The cuff of a child's prosthesis swings on the forearm at two elbow hinges. This is the journal that it swings on.

- Datum: the outer face of a steel seat in the forearm. The seat has a pocket 6 mm across and 3.5 deep, with an M3 thread beyond it.
- An M3 screw with a 9 mm washer clamps the journal into the pocket.
- The cuff's plastic bush is 6 mm in bore and runs from 0 to 5 mm above the datum.
- Between the bush's end and the washer lies a wave spring that works at a height of 0.5 mm. Tightening the screw must not change that.
- Worst load: 290 N sideways from the drive cord, 2.7 mm above the datum.
- The cuff swings through 118 degrees many times a day, with sweat and grit about.
- The clinic must be able to take the hinge apart. 600 a year.

The screw should clamp metal to metal and leave the bush free, so the length is a sum: 3.5 in the pocket, 5 for the bush and 0.5 for the wave spring, 9.0 mm in all. However tight the screw, the spring keeps its gap.

The outside is 5.88 mm, which gives 0.12 mm of running play in the bush and lets the sleeve drop into its pocket by hand. The bore is 3.2 mm for the M3 screw, leaving a wall of 1.34 mm.

At the seat's face the cord bends the sleeve with 290 × 2.7 = 780 N mm. Its section modulus is 18 mm³, so the stress is 43 MPa, low for stainless 303. That steel also stands sweat and turns cleanly. A 0.2 mm chamfer leads the inner end into the bush. It is turned and drilled from bar, parted off and faced to length.

The model, in build123d:

```python
"""Pivot sleeve. z runs inward from the end under the washer: the seat's outer face, the brief's datum, lies at z = 5.5 and the pocket's floor at 9.
BOSS_IN, SEAT_FACE and PIVOT_END are measured outward from the middle of the arm.
"""

from build123d import *

JOURNAL_PLAY = 0.12
BOSS_IN = 34
PIVOT_D, PIVOT_BORE, PIVOT_IN, PIVOT_END = 6, 3.2, 3.5, 39  # a sleeve that the screw clamps into its seat
BUSH_LIP = 0.5
LEAD_IN = 0.4
SEAT_FACE = BOSS_IN - BUSH_LIP
PIVOT_L = PIVOT_END - SEAT_FACE + PIVOT_IN


def outline(*steps):
    """A face through points; a pair of points is an arc through the first to the second, a list is a spline."""
    here, edges = Vector(steps[0]), []
    for step in (*steps[1:], steps[0]):
        if isinstance(step, list):
            edges.append(Edge.make_spline([here, *map(Vector, step)]))
        elif isinstance(step[0], tuple):
            edges.append(Edge.make_three_point_arc(here, *step))
        elif (Vector(step) - here).length > 1e-6:
            edges.append(Edge.make_line(here, step))
        here = edges[-1] @ 1
    return Face(Wire(edges))


def turned(*steps):
    """A solid of revolution about z, from its half section (r, z)."""
    return Solid.revolve(Plane.XZ * outline(*steps), 360, Axis.Z)


def pivot_profile():
    """(r, z) from the chamfered end that goes in first."""
    r, edge = (PIVOT_D - JOURNAL_PLAY) / 2, LEAD_IN / 2
    return [(r - edge, PIVOT_L), (r, PIVOT_L - edge), (r, 0)]


with BuildPart() as part:
    add(turned((0, PIVOT_L), *pivot_profile(), (0, 0)))
    Hole(PIVOT_BORE / 2)

result = part.part
```
